Four motor bridges on a 220 mm long circuit board, each carrying 19 A steadily and 35 A for seconds, lose their heat through the board into a soft insulating pad, and this part must pass it on to the air. With its pad face and the row's middle as datum, the bridges are centred at 27 and 81 mm to each side, and M3 screws come through the board at -83.5, -29.5, 24.5 and 78.5 mm, reaching 5.2 mm past the pad. A 60 mm fan blows straight at it from 14.2 mm away, and its four fixing nuts, 7 mm across flats and 25 mm from the fan's centre both ways, stand up to 6 mm closer. The fan draws in dusty outside air at up to 40 °C; 500 a year.

All four bridges lie in one line, so a single length of finned aluminium extrusion serves them. It is sawn to 210 mm, drilled and tapped, and needs no tool of its own.

The fan sets the section. The sink is 40 mm wide and passes between the fan's nuts with about 1 mm on each side. It is 12.5 mm high, which leaves 1.7 mm before the fan's face.

Eight fins, 1.5 mm thick, stand on a 4 mm base with 4 mm gaps. They run lengthwise, so air that strikes the middle flows out to both ends, past all the bridges. Fins and gaps offer about 0.037 m², over four times the bare strip's 0.0084. At an assumed 25 W/m²K that carries off 0.92 W per kelvin; the transistors' real temperature is to be tested.

The four M3 threads go through the base between the two middle fins, where the screws' ends can stand out freely. They press all four bridges' areas onto the pad.

The model, in CadQuery:

```python
"""Heat sink."""

import cadquery as cq

BRIDGE_XS = (81, -81, 27, -27)
SINK_L = 210
SINK_W = 40
SINK_H = 12.5
SINK_BASE = 4
SINK_FINS = 8
SINK_FIN_T = 1.5
SINK_SCREW_XS = [x - 2.5 for x in BRIDGE_XS]  # between the two halves of each bridge

pitch = (SINK_W - SINK_FIN_T) / (SINK_FINS - 1)

# A length of finned extrusion; origin in the face that lies on the pad
sink = (
    cq.Workplane("XY")
    .box(SINK_L, SINK_W, SINK_BASE, centered=(True, True, False))
    .rarray(1, pitch, 1, SINK_FINS)
    .rect(SINK_L, SINK_FIN_T)
    .extrude(SINK_H)
    .pushPoints([(x, 0) for x in SINK_SCREW_XS])
    .circle(3 / 2)
    .cutBlind(SINK_BASE)
)

result = sink
```
